- Gives a gripper's still finger a soft, non-slip face, and leaves a colour sensor free to see the chip.
- Datum: middle of the pad's lower end, on the finger's flat face.
- Finger: 10 mm wide, ending 2 mm above the datum; the pad is glued to it. The finger's middle lies 1 mm behind the datum, so the pad stands out 1 mm beyond its front edge.
- Sensor, glued to the same face: 2.7 mm wide, 3.4 mm long, 1.5 mm high, centred 5 mm above the datum. It must look at the chip from 1 to 2 mm away.
- Its cable, three 0.8 mm cores side by side, runs straight up the finger from there.
- Chips: up to 20 g, flat, gripped with at most 2.8 N at the datum and 5.4 N at 26 mm above it, nearer the jaw's axis.
- Room: up to 30 mm above the datum.
- Make 1 a year.

Thickness is the size that matters, because it sets the sensor's distance. Soft rubber sheet of 3 mm puts the chip 1.5 mm from the sensor's face, in the middle of the allowed range, and keeps the chip from touching it.

I laser-cut the pad to 10 × 26 mm with 1.5 mm corners. A notch 3.3 mm wide leaves 0.3 mm on each side of the sensor. It stays open to the top so that the cable can lie in it and the pad can be glued on before the sensor. At the bottom it stops 2.7 mm above the end. That strip joins the two legs, each 3.35 mm wide.

Seven grooves, 0.3 mm wide and deep and 3 mm apart, are engraved across the gripping face by the same machine.

CAD program (FreeCAD, mm):

```python
"""Sensor pad."""

import FreeCAD as App
import Part
from FreeCAD import Vector

EDGE_R = 1  # eased corners
JAW_R = 1.5
FINGER_TIP = -87
PAD_W = 10
PAD_L = 26
PAD_T = 3
PAD_PROUD = (1, 2)  # the pads stand out beyond the fingers' front and tip
PAD_GROOVE, PAD_GROOVE_PITCH = 0.3, 3
SENSOR, SENSOR_AT = (2.7, 3.4, 1.5), -84
SENSOR_PLAY = 0.3
PAD_Y = FINGER_TIP - PAD_PROUD[1]
SENSOR_NOTCH = (SENSOR[0] + 2 * SENSOR_PLAY, PAD_Y + PAD_L - SENSOR_AT + SENSOR[1] / 2 + 2 * SENSOR_PLAY)
PAD_GROOVES = [k * PAD_GROOVE_PITCH for k in range(1, PAD_L // PAD_GROOVE_PITCH)]
notched = True


def rounded_box(width, length, radius, y):
    """A block of the pad's thickness from y on, centred in x, with rounded upright edges."""
    box = Part.makeBox(width, length, PAD_T, Vector(-width / 2, y, 0))
    return box.makeFillet(radius, [e for e in box.Edges if e.BoundBox.ZLength > PAD_T / 2])


rubber = rounded_box(PAD_W, PAD_L, JAW_R, 0)
if notched:
    rubber = rubber.cut(rounded_box(SENSOR_NOTCH[0], 2 * SENSOR_NOTCH[1], EDGE_R, PAD_L - SENSOR_NOTCH[1]))
grooves = [
    Part.makeBox(PAD_W, PAD_GROOVE, PAD_GROOVE, Vector(-PAD_W / 2, y - PAD_GROOVE / 2, PAD_T - PAD_GROOVE))
    for y in PAD_GROOVES
]
rubber = rubber.cut(grooves).removeSplitter()

result = rubber
Part.show(result)
```
